- Closes the underside of a splash-proof servo and carries its circuit board and lead exit.
- Datum: centre of the upper joint face, z up, x towards the lead. Footprint 40 × 20 mm.
- Case above: eight-sided room 37.9 × 17.9, corners cut 5.3, 2.2 deep, with a coned mouth for a 0.6 mm ring.
- Board: 0.8 thick, underside at z −0.4, two M1.6 × 4 screws at x 12, y ±5.3.
- Motor tags reach down to z −3.6 near x −4.4; a 0.2 mm film will lie under them.
- Lead: rubber grommet through the end at x 20, centred at z −1.7, needing a 5.4 × 2.6 round-ended window.
- Four M2 screws from below on 35.8 × 15.8, heads 4 dia × 1.6, each with a 2 × 0.6 ring.
- Nothing below z −6.5.
- 6,000 a year, coloured, no chipping.

Milled 6061-T6 takes a coloured anodised surface that cannot peel, and gives the ring a clean face.

The cover is 5.4 mm deep with a 0.9 mm floor, so the motor's tags stay 0.7 mm above the film. A lip 2 mm high enters the case with 0.03 mm of play a side. Above the cone it still has about 0.7 mm of straight land to centre by.

The window is closed all round and its upper edge lies 0.4 mm below the joint face. The joint ring therefore runs on unbroken, and the grommet seals on its own.

The board stands on two bosses that blend into the side walls, which leaves no slot too narrow for the cutter. Their holes are blind, with 0.7 mm of metal left underneath.

The corners are cut back 1 mm for the screw heads, which then reach z −6. The ring seats are 0.48 mm deep, for a squeeze of 20%.

The model, in FreeCAD:

```python
"""Bottom cover."""

import math
import FreeCAD as App
import Part
from FreeCAD import Vector

CASE_L, CASE_W, CASE_R = 40, 20, 1.3
FOOT = 0.6  # the screw heads stand proud of the cover
COVER_H = 5.4
SEAM = FOOT + COVER_H
LEAD_IN = 0.3
SEAT_EDGE = 0.2
SCREW_L, SCREW_W = 35.8, 15.8
CASE_SCREW_CLEAR = 2.2
CORNER_RELIEF, CORNER_RELIEF_R, CORNER_DEPTH = 4.3, 2.2, 1
SCREW_RING_SEAT = (3.4, 0.48)
ROOM_WALL, ROOM_CORNER, ROOM_R = 1.05, 5.3, 4.2
COVER_LIP_H = 2
LIP_T = 0.9
LIP_PLAY = 0.03
COVER_FLOOR = 0.9
SMALL_SCREW = (1.6, 4)
BOARD_Z = 5.6
BOARD_SCREW_X, BOARD_SCREW_Y, BOARD_BOSS_D, BOARD_BOSS_R = 12, 5.3, 3.4, 1.6
BOARD_THREAD, BOARD_CORE = 3.75, (1.25, 4.3)
LEAD_Z = 4.3
WINDOW_W, WINDOW_H = 5.4, 2.6
NECK_L = 2.15
BARB_L = 1.1
SCREWS = [(x * SCREW_L / 2, y * SCREW_W / 2) for x, y in ((1, -1), (1, 1), (-1, 1), (-1, -1))]
BOARD_SCREWS = [(BOARD_SCREW_X, y) for y in (-BOARD_SCREW_Y, BOARD_SCREW_Y)]


def rim(shape, z):
    """The edges that lie at height z."""
    return [e for e in shape.Edges if all(abs(v.Z - z) < 1e-4 for v in e.Vertexes)]


def inner_edges(face):
    """The edges of the opening in a face."""
    return [e for w in face.Wires if not w.isSame(face.OuterWire) for e in w.Edges]


def rounded_box(length, width, height, radius, x, y, z):
    """A box with rounded upright edges, centred on x, y and standing on z."""
    box = Part.makeBox(length, width, height, Vector(x - length / 2, y - width / 2, z))
    return box.makeFillet(radius, [e for e in box.Edges if e.BoundBox.ZLength > height / 2])


def room_corners(grow=0):
    x, y = CASE_L / 2 - ROOM_WALL + grow, CASE_W / 2 - ROOM_WALL + grow
    cut = ROOM_CORNER + grow * (2 - math.sqrt(2))
    return [(x, cut - y), (x, y - cut), (x - cut, y), (cut - x, y), (-x, y - cut), (-x, cut - y), (cut - x, -y), (x - cut, -y)]


def room_outline(grow=0):
    """The eight-sided room between the corner screws."""
    corners = [Vector(x, y, 0) for x, y in room_corners(grow)]
    radius = ROOM_R + grow
    half_turn = math.radians(22.5)
    arcs = []
    for i, corner in enumerate(corners):
        back = (corners[i - 1] - corner).normalize()
        ahead = (corners[(i + 1) % len(corners)] - corner).normalize()
        inward = (back + ahead).normalize()
        arcs.append((
            corner + back * (radius * math.tan(half_turn)),
            corner + inward * (radius / math.cos(half_turn) - radius),
            corner + ahead * (radius * math.tan(half_turn)),
        ))
    edges = []
    for i, (start, middle, end) in enumerate(arcs):
        edges.append(Part.Arc(start, middle, end).toShape())
        edges.append(Part.LineSegment(end, arcs[(i + 1) % len(arcs)][0]).toShape())
    return Part.Face(Part.Wire(edges))


def corner_reliefs():
    """The four corners that are cut back for the screw heads."""
    return [
        rounded_box(2 * CORNER_RELIEF, 2 * CORNER_RELIEF, CORNER_DEPTH, CORNER_RELIEF_R, x, y, -COVER_H)
        for x in (-CASE_L / 2, CASE_L / 2)
        for y in (-CASE_W / 2, CASE_W / 2)
    ]


def cover_pocket_outline():
    """The cover's floor; the two bosses of the board blend into its wall."""
    outline = room_outline(-LIP_T - BOARD_BOSS_R)
    for x, y in BOARD_SCREWS:
        circle = Part.makeCircle(BOARD_BOSS_D / 2 + BOARD_BOSS_R, Vector(x, y, 0))
        outline = outline.cut(Part.Face(Part.Wire([circle])))
    return outline.Faces[0].makeOffset2D(BOARD_BOSS_R)


def window_outline(x, z):
    r = WINDOW_H / 2
    y = WINDOW_W / 2 - r
    return Part.Face(Part.Wire([
        Part.LineSegment(Vector(x, -y, z - r), Vector(x, y, z - r)).toShape(),
        Part.Arc(Vector(x, y, z - r), Vector(x, y + r, z), Vector(x, y, z + r)).toShape(),
        Part.LineSegment(Vector(x, y, z + r), Vector(x, -y, z + r)).toShape(),
        Part.Arc(Vector(x, -y, z + r), Vector(x, -y - r, z), Vector(x, -y, z - r)).toShape(),
    ]))


boss_top = BOARD_Z - SEAM
cover = rounded_box(CASE_L, CASE_W, COVER_H, CASE_R, 0, 0, -COVER_H)
cover = cover.cut(corner_reliefs())

# Lip, pocket, the board's bosses, the grommet's window and the seats of the screw rings
lip = room_outline(-LIP_PLAY).extrude(Vector(0, 0, COVER_LIP_H))
lip = lip.makeChamfer(LEAD_IN, rim(lip, COVER_LIP_H))
cover = cover.fuse(lip).removeSplitter()

room = room_outline(-LIP_T).extrude(Vector(0, 0, COVER_H))
cover = cover.cut(room.translated(Vector(0, 0, boss_top))).removeSplitter()
top = max(cover.Faces, key=lambda f: f.CenterOfMass.z)
cover = cover.makeChamfer(SEAT_EDGE, inner_edges(top))

pocket = cover_pocket_outline().extrude(Vector(0, 0, COVER_H - COVER_FLOOR + boss_top))
cover = cover.cut(pocket.translated(Vector(0, 0, COVER_FLOOR - COVER_H))).removeSplitter()

for x, y in BOARD_SCREWS:
    hole = Part.makeCylinder(BOARD_CORE[0] / 2, BOARD_CORE[1], Vector(x, y, boss_top - BOARD_CORE[1]))
    thread = Part.makeCylinder(SMALL_SCREW[0] / 2, BOARD_THREAD, Vector(x, y, boss_top - BOARD_THREAD))
    cover = cover.cut(hole.fuse(thread).removeSplitter())

window = window_outline(CASE_L / 2, LEAD_Z - SEAM).extrude(Vector(-NECK_L - BARB_L, 0, 0))
cover = cover.cut(window).removeSplitter()
end_face = max(cover.Faces, key=lambda f: f.CenterOfMass.x)
cover = cover.makeChamfer(SEAT_EDGE, inner_edges(end_face))

for x, y in SCREWS:
    seat_z = CORNER_DEPTH - COVER_H
    hole = Part.makeCylinder(CASE_SCREW_CLEAR / 2, COVER_H, Vector(x, y, seat_z))
    seat = Part.makeCylinder(SCREW_RING_SEAT[0] / 2, SCREW_RING_SEAT[1], Vector(x, y, seat_z))
    cover = cover.cut(hole.fuse(seat).removeSplitter())

result = cover.removeSplitter()
Part.show(result)
```
